This is the outer half of a powered finger on a child's hand prosthesis. We need 300 a year.

Measure from the pivot that joins it to the inner half: y toward the back of the finger, z toward the tip. The pivot is a 3.47 mm axle between two cheeks 7.4 mm apart. The cheeks reach at most 12 mm along this part at any bend, and the inner half is 13 mm wide. The joint bends from 8 degrees backward to 83 degrees forward.

A link, 2.5 mm thick with an eye of 2.4 mm radius, moves it through a 2.5 mm pin, 7 mm long, at y = -7.8, z = 3. The pin must stand fast here while the link turns on it. With 40 N pushing the open fingertip back, the link pulls with 330 N.

The palm side carries a bonded rubber pad, 5.5 mm wide, from z = 6 to 45. The tip should be curved toward the palm.

The part is a curved fingertip on a narrow tang. I print it in ABS on its back, so the beads run along the finger and the tang's running faces stand upright.

The tang is 7 mm wide, for 0.2 mm of play at each cheek. The full body, 11 mm wide, starts 14 mm from the pivot, beyond the cheeks' 12 mm. A slot of 2.8 mm takes the link and leaves a 2.1 mm wall on each side for its pin. At 330 N these walls bear 330 / (2 x 2.1 x 2.5) = 31 MPa. That is near the limit of ABS, so this is the spot to test.

Both holes are reamed after printing: 3.5 mm to turn on the axle, and 2.47 mm to grip the pin. The palm side is cut to a land of two flats joined by a 12 mm radius, so the pad lies on a face that bends in one direction only. The flat nearer the tip is cut deep enough to leave the land about 6 mm wide at its narrowest, near z = 36, so the 5.5 mm pad has some 0.25 mm to spare on each side. With this flat 0.4 mm shallower, the land would shrink to some 4.4 mm between about z = 31 and 42, and the pad would overhang by about 0.5 mm on each side and could peel there. I ask the pad's designer to form the pad to this land, with its bend at z = 26. The link's slot ends at z = 5.7, just before the pad begins.

The part in CadQuery (millimetres):

```python
"""Outer segment."""

import math
import cadquery as cq

FINGER_W = 13
LINK_END = (-7.8, 3)
LINK_SLOT = 2.8
TANG_W = 7
PRESS = 0.03
LINK_PIN_D = 2.5
AXLE_HOLE = 3.5
OUTER_ROWS = [(0, -3.5, -6, 6.5, 8.4), (0, -3.8, 5, 6.5, 8.2), (0, -4.6, 15, 6.5, 7.5), (0, -6.4, 26, 6.3, 6.6), (0, -11.8, 36.5, 5.3, 5), (0, -17, 44, 4.4, 4.2)]
OUTER_W, OUTER_FULLNESS, TANG_TOP, TANG_R = 11, 2.4, 14, 3.5
TANG = [(0, -3.5), (-8, -0.6), (-13, 1.5), (-13, TANG_TOP), (2.5, TANG_TOP), (3.5, 0)]
LINK_POCKET = [(-14, 5.7), (-6.6, 5.7), (-3, 1.6), (-2.8, -0.5), (-1.9, -2.1), (1.5, -5), (1.5, -6), (-14, -6)]
LAND, LAND_R = [(-10.5, -2), (-11.3, 26), (-23.6, 51)], 12  # the face that the pad lies on, deep enough to be wider than the pad
FAR = 60  # how far a cut runs out


def polar(r, bearing):
    return r * math.cos(math.radians(bearing)), r * math.sin(math.radians(bearing))


def ring(points):
    return cq.Wire.assembleEdges([cq.Edge.makeSpline(points, periodic=True, parameters=list(range(len(points) + 1)))])


def digit(rows, fullness=2):
    """A finger or thumb: oval sections along its middle line, closed by a dome."""
    spine = cq.Edge.makeSpline([cq.Vector(*row[:3]) for row in rows])
    run = [sum(math.dist(a[:3], b[:3]) for a, b in zip(rows[:k], rows[1:])) for k in range(len(rows))]
    size = cq.Edge.makeSpline([cq.Vector(s, *row[3:]) for s, row in zip(run, rows)])
    steps = round(run[-1] / 2.5)
    cuts = []
    for t in (k / steps for k in range(steps + 1)):
        section = size.positionAt(t)
        cuts.append((spine.positionAt(t), spine.tangentAt(t), section.y, section.z, 2 + (fullness - 2) * (1 - t**3)))
    at, way, wide, deep, _ = cuts[-1]
    cuts += [(at + way * polar(deep, a)[1], way, polar(wide, a)[0], polar(deep, a)[0], 2) for a in (20, 38, 54, 68, 78, 86)]
    sections = []
    for at, way, wide, deep, power in cuts:
        plane = cq.Plane(origin=at, xDir=(1, 0, 0), normal=way)
        unit = [[math.copysign(abs(v) ** (2 / power), v) for v in polar(1, 90 + 30 * k)] for k in range(12)]
        sections.append(ring([plane.toWorldCoords((wide * u, deep * v, 0)) for u, v in unit]))
    return cq.Workplane(obj=cq.Solid.makeLoft(sections))


def web(outline, width):
    """An outline (y, z), drawn out across the hand."""
    return cq.Workplane("YZ").polyline(outline).close().extrude(width / 2, both=True)


def pin(at, r, width):
    """A round (y, z), drawn out across the hand."""
    return cq.Workplane("YZ").moveTo(*at).circle(r).extrude(width / 2, both=True)


# All that lies on the palm side of the pad's land
before_land = (
    web(LAND + [(-FAR, LAND[-1][1]), (-FAR, LAND[0][1])], 2 * FINGER_W)
    .edges("|X")
    .edges(cq.selectors.NearestToPointSelector((0, *LAND[1])))
    .fillet(LAND_R)
)

tang_end = pin((0, 0), TANG_R, TANG_W)
keep = (
    cq.Workplane("XY", origin=(0, 0, TANG_TOP))
    .box(OUTER_W, FAR, FAR, centered=(True, True, False))
    .union(web(TANG, TANG_W).union(tang_end))
)
outer = (
    digit(OUTER_ROWS, fullness=OUTER_FULLNESS)
    .intersect(keep)
    .union(web([(-10, 0.8), (-8, -0.6), (0, -TANG_R), (0, 4), (-10, 4)], TANG_W).union(tang_end))
    .cut(before_land)
    .cut(web(LINK_POCKET, LINK_SLOT))
    .cut(pin((0, 0), AXLE_HOLE / 2, FAR))
    .cut(pin(LINK_END, (LINK_PIN_D - PRESS) / 2, FAR))
)

result = outer
```
